On the nose of a drone a small camera is tilted by hand, from level to 45 degrees down, and needs a bracket that stops it at both ends. The camera weighs 24 g and is 34 mm wide and 24 mm high. Its pivot lies at its middle height, 21.5 mm ahead of the nose wall, and its back is 8.5 mm behind the pivot. On each side an M3 screw, with a washer 7 mm across under its head, tightens on a sleeve 5 mm across and 4 mm long; a sponge washer, 1.5 mm thick, should be squeezed by a third beside the camera to hold the tilt. The wall has M3 holes 11 mm to each side of a central 9 mm lead hole, level with the pivot. Body plates jut 2 mm past the wall, 15 mm above and below that level. Build 100 a year, for outdoor use.

Tilt friction should come from the parts' lengths and not from the fitter's hand. With cheeks 3 mm thick, the 4 mm sleeve leaves 1 mm for the sponge, which is the squeeze asked for. So the cheeks stand 36 mm apart, with 5.3 mm holes for the sleeves. The 7 mm washers overlap these holes and keep the sponge from pushing the cheeks apart.

One floor serves as both stops. Its top is 12 mm below the pivot, where the level camera rests on it. Its front edge lies 12 × tan 22.5° = 5 mm behind the pivot, exactly where the camera's underside lands again at 45 degrees. The back wall, also 3 mm, carries the two screw holes and the lead hole. At 27 mm high the bracket rests on the lower jutting plate and clears the upper one by 3 mm. Cheeks, floor and back come out as one piece in PA12 powder, without a mould.

The part in CadQuery (millimetres):

```python
"""Camera bracket. A fork round the camera's pivot (y), with the origin in the middle of the pivot and the nose wall toward +x; BODY_X and CAMERA_X are measured from the drone's middle. The floor under the camera stops it level, and at full tilt."""

import math
import cadquery as cq

BODY_X = 123.5
M3_HOLE = 3.4
WALL_INSET = 2
CAMERA_X = -143
CAMERA_W = 34
CAMERA_H = 24
CAMERA_TILT = 45
CHEEK_T = 3
CHEEK_R = 7
BRACKET_SCREW_Y = 11
CAMERA_LEAD_HOLE = 9
CAMERA_SLEEVE, CHEEK_HOLE = (3.2, 5, 4), 5.3  # the pivot screws are tightened on these sleeves, whose length sets the squeeze
CAMERA_GAP = CAMERA_SLEEVE[2] - CHEEK_T
FORK_W = CAMERA_W + 2 * CAMERA_GAP
WALL_X = BODY_X - WALL_INSET

back, low = -WALL_X - CAMERA_X, -CAMERA_H / 2 - CHEEK_T
bar = CAMERA_H / 2 * math.tan(math.radians(CAMERA_TILT / 2))

bracket = (
    cq.Workplane("XZ")
    .polyline([(back, low), (back, CAMERA_H / 2), (bar, CAMERA_H / 2), (-CHEEK_R, CHEEK_R - 2), (-CHEEK_R, 2 - CHEEK_R), (bar - 2, low)])
    .close()
    .extrude(FORK_W / 2 + CHEEK_T, both=True)
    .edges("|Y").edges("<X").fillet(4)
)
opening = (
    cq.Workplane("XZ")
    .polyline([
        (-back, -CAMERA_H), (bar, -CAMERA_H), (bar, low + CHEEK_T),
        (back - CHEEK_T, low + CHEEK_T), (back - CHEEK_T, CAMERA_H), (-back, CAMERA_H),
    ])
    .close()
    .extrude(FORK_W / 2, both=True)
)
pivot = cq.Workplane("XZ").circle(CHEEK_HOLE / 2).extrude(CAMERA_W, both=True)
wall_holes = (
    cq.Workplane("YZ", origin=(back, 0, 0))
    .circle(CAMERA_LEAD_HOLE / 2)
    .pushPoints([(-BRACKET_SCREW_Y, 0), (BRACKET_SCREW_Y, 0)])
    .circle(M3_HOLE / 2)
    .extrude(-CHEEK_T)
)

result = bracket.cut(opening).cut(pivot).cut(wall_holes)
```
